- Function: the axle on which a robot hand's thumb swings through 90°.
- Positions run along the shaft from the wrist piece's front face, positive toward the fingers.
- Flanged ball bearings, 6 mm bore, with shims: −3.5 to 1.1 and 41.5 to 46.1.
- Worm wheel: 6.00 mm bore, teeth centred at 9.5, M3 set screw at 16.3.
- Thumb arm: 6.00 mm bore, M3 set screws at 26.5 and 36. The wheel turns the arm directly through a tenon.
- Room ends at −7 (arm flange) and at 49 (palm plate).
- The shaft is pushed in by hand from the wrist end, after wheel and arm, and must come out again.
- Load: at the wheel, 200 N across and 75 N radially. The thumb adds 33 N at the wrist bearing.
- Dry room. Quantity: 20 a year.

Since the tenon carries the torque, this shaft only bends. The wheel's forces add up to 214 N, 10.7 mm from one bearing's centre and 34.3 mm from the other's. With the thumb's share that makes about 2.1 N m, or 100 MPa in the full round. Where the flat begins it is nearly 110 MPa. Plain stainless 303 carries that without hardening, and it turns well.

The shaft is 5.98 mm in diameter and 51.5 mm long, so it reaches about 1 mm past the shims at both ends. It slides by hand through 6 mm bores and is bonded to the inner rings. Chamfers of 0.3 mm lead it in.

One milled flat, 0.5 mm deep, runs from 12.3 to 39 mm and serves all three set screws. Their marks stay below the round, so they don't catch when the shaft is drawn out.

A plain end would leave nothing to draw it out by. Only 1 mm stands past the shim at the wrist end, sunk inside the wrist piece, and the palm plate, 2 mm beyond the other end, leaves no way in for a drift. So the wrist end has an M3 hole in the centre, threaded 6 mm deep, for a pulling screw; heat loosens the bond first. The core hole is 7 mm deep and ends 3.7 mm past the bearing's centre, where bending stays under 40 MPa.

CAD program (CadQuery, mm):

```python
"""Swing shaft. Along z from its wrist end, which lies 4.5 behind the wrist piece's front face.
The values named _Y count from 16 behind that face."""

import cadquery as cq

LEAD_IN = 0.3
GLUE_GAP = 0.02
SWING_BEARING = (6, 12, 4, 13.6, 0.8)
SWING_SHAFT_D, SWING_SHAFT_Y, SWING_FLAT = SWING_BEARING[0] - GLUE_GAP, (11.5, 63), 2.5
WHEEL_SET_Y = 32.3
ARM_SET_Y = (42.5, 52)
PULL_THREAD, PULL_CORE = (3, 6), (2.5, 7)  # M3 for a pulling screw: diameter and depth of the thread, and of its core hole


def slab(x, y, z):
    """A box between two values of x, y and z."""
    return cq.Workplane("XY", origin=(min(x), min(y), min(z))).box(
        abs(x[1] - x[0]), abs(y[1] - y[0]), abs(z[1] - z[0]), centered=False
    )


def pin(d, length, edge):
    return cq.Workplane("XY").circle(d / 2).extrude(length).faces("<Z or >Z").edges().chamfer(edge)


SWING_FLAT_Y = (WHEEL_SET_Y - 4, ARM_SET_Y[1] + 3)

start, end = SWING_SHAFT_Y
shaft = pin(SWING_SHAFT_D, end - start, LEAD_IN)
shaft = shaft.cut(slab((SWING_FLAT, 4), (-4, 4), [y - start for y in SWING_FLAT_Y]))
for d, depth in (PULL_THREAD, PULL_CORE):
    shaft = shaft.cut(cq.Workplane("XY").circle(d / 2).extrude(depth))

result = shaft
```
